This deck is the base of a mechanism that turns inside a clear ball; people look through it. Datum: yaw axis and the deck's top face, x along the deck.

- Below: a motor, case 30 × 13 mm with 1.6 mm corners, centred at x 8.5. Its end comes up level with the top face. It hangs on two M2 spacers at x −9 and 26, y 0. Its output is on the yaw axis.
- Above: posts with M2.5 threads at (±32, ±19). Two upright plates, 4 mm thick, from x −28.5 to 12.5, inner faces at y ±20, with M2 threads at x −20 and 0, y ±22.
- Battery tray: M2 through-screws at (16, −19) and (25.5, −19). Cell holder: M2 screws from above at (−44.5, ±14.5).
- Ball wall: 54 mm radius.

Loads: 0.3 N·m yaw torque; in a slip, an estimated 220 N up through the motor's axis. Three a year.

The knock sizes this deck. The motor's axis is 9 mm from one spacer and 26 mm from the other, so the near one takes 26/35 of 220 N, or 163 N. Across the 40 mm between the upright plates that bends the deck with 163 × 40 / 4 = 1,630 N·mm. The strip beside the motor is 19.7 mm wide net of its hole. At 3 mm thick it sees 55 MPa; at 2 mm it would see 124 MPa. Polycarbonate yields near 60 MPa, so 3 mm is tight and needs a test.

The deck is milled from clear sheet in one set-up, so all hole positions agree, and polished. A 30.2 × 13.2 mm window locates the motor with 0.1 mm play a side. The outline, 86 × 51 mm, runs further to −x to carry the cell holder, whose two 3 mm holes take threaded inserts. Corners of 6 mm radius keep it inside the ball.

CAD program (OpenSCAD, mm):

```openscad
// Lower deck. The origin is on the yaw axis at the deck's underside; its top face is at z = 3.

$fn = 96;

M2_CLEAR = 2.2;
M25_CLEAR = 2.7;
INSERT_D = 3;
SERVO_L = 30;
SERVO_W = 13;
SERVO_NOSE = 6.5;
SERVO_CORNER = 1.6;
SERVO_MID = SERVO_NOSE - SERVO_L / 2;
LUG_PITCH = 35;
LUG_XS = [SERVO_MID - LUG_PITCH / 2, SERVO_MID + LUG_PITCH / 2];
SERVO_PLAY = 0.2;
DECK_W = 51;
DECK_CORNER = 6;
DECK_XS = [-48, 38];
LOWER_T = 3;  // this deck carries the whole mechanism on the base servo
POST_X = 32;
POST_Y = 19;
POSTS = [[-POST_X, -POST_Y], [POST_X, POST_Y], [POST_X, -POST_Y], [-POST_X, POST_Y]];
SIDE_Y = 20;
SIDE_T = 4;
EDGE_XS = [-20, 0];
EDGE_SCREWS = [for (side = [-1, 1], x = EDGE_XS) [x, side * (SIDE_Y + SIDE_T / 2)]];
CELL_X = -44.5;
TRAY_SCREWS = [[16, -19], [25.5, -19]];  // long screws, whose ends stand out under the deck
CELL_SCREWS = [[CELL_X, -14.5], [CELL_X, 14.5]];

window_l = SERVO_L + SERVO_PLAY;
window_w = SERVO_W + SERVO_PLAY;

// A rounded rectangle between two x and two y.
module panel(xs, ys, corner) {
    translate([xs[0] + corner, ys[0] + corner])
        offset(r = corner)
            square([xs[1] - xs[0] - 2 * corner, ys[1] - ys[0] - 2 * corner]);
}

module holes(points, d) {
    for (p = points)
        translate(p) circle(d = d);
}

linear_extrude(height = LOWER_T)
    difference() {
        panel(DECK_XS, [-DECK_W / 2, DECK_W / 2], DECK_CORNER);
        // locates the base servo
        translate([-SERVO_MID, 0])
            panel([-window_l / 2, window_l / 2], [-window_w / 2, window_w / 2], SERVO_CORNER);
        holes(POSTS, M25_CLEAR);
        holes(concat(EDGE_SCREWS, [for (x = LUG_XS) [-x, 0]], TRAY_SCREWS), M2_CLEAR);
        holes(CELL_SCREWS, INSERT_D);
    }
```
